- A fixed axle on which one film roller of a tray wrapper turns.
- Supports: two sheet brackets with inner faces 534 mm apart, each with a 3.4 mm hole for an M3 x 8 screw. The brackets are 0.8 or 1 mm thick.
- Roller: 504 mm long over its two end bushes, centred between the brackets. The bushes have a 6.24 mm bore and 9 mm of length each.
- The roller must keep 0.6 mm of end play each way and must not touch the brackets.
- Load: 20 N of film pull. The film turns through at most about a right angle over the roller, so its two strands together put up to 28 N on it, shared by the bushes.
- Wet hands and food splashes; no lubrication.
- Two in each machine, so 4,000 a year.

The bushes run dry on this bar, so it needs a smooth surface that will not rust. Stainless 303 in stock 6 mm bar gives that and machines freely. It fits the 6.24 mm bores with 0.24 mm of play.

Faced to 534 mm, the axle also spaces the brackets. M3 threads in its ends, 9 mm deep, clamp it so that only the roller turns.

Retaining clips hold the roller endwise. Their grooves are 5 mm across at the bottom and start 252.6 mm from the middle: half the roller's 504 mm, plus 0.6 mm of play. The tapping drill ends 0.9 mm short of the groove, so the two do not weaken the same section.

Each bush passes 14 N to the bar. At the groove, 14.4 mm from the bracket, that is 202 N·mm on 12.3 mm³, or 16 MPa.

CAD program (OpenSCAD, mm):

```openscad
// Exit axle.

$fn = 96;

BRACKET_X = 267;
EXIT_L = 498;
EXIT_FLANGE = 3;
EXIT_AXLE_D = 6;
END_PLAY = 0.6;
TAP_DEPTH = 9;  // M3 in each end
DRILL_DEPTH = 12;
EXIT_CLIP = [5, 11, 0.7];  // DIN 6799: groove, outside, thickness
EXIT_GROOVE = EXIT_L / 2 + EXIT_FLANGE + END_PLAY;

d = EXIT_AXLE_D;
clip = EXIT_CLIP;
chamfer = 0.3;
eps = 0.01;

module tapped_hole() {
    translate([0, 0, BRACKET_X])
        rotate_extrude()
            polygon([
                [0, eps],
                [1.5, eps],
                [1.5, -TAP_DEPTH],
                [1.25, -TAP_DEPTH],
                [1.25, -DRILL_DEPTH],
                [0, -DRILL_DEPTH - 0.75]
            ]);
}

module groove() {
    translate([0, 0, EXIT_GROOVE])
        linear_extrude(clip[2] + 0.05)
            difference() {
                circle(d = d + 1);
                circle(d = clip[0]);
            }
}

module bar() {
    hull() {
        cylinder(d = d, h = 2 * (BRACKET_X - chamfer), center = true);
        cylinder(d = d - 2 * chamfer, h = 2 * BRACKET_X, center = true);
    }
}

difference() {
    bar();
    for (angle = [0, 180])
        rotate([angle, 0, 0]) {
            tapped_hole();
            groove();
        }
}
```
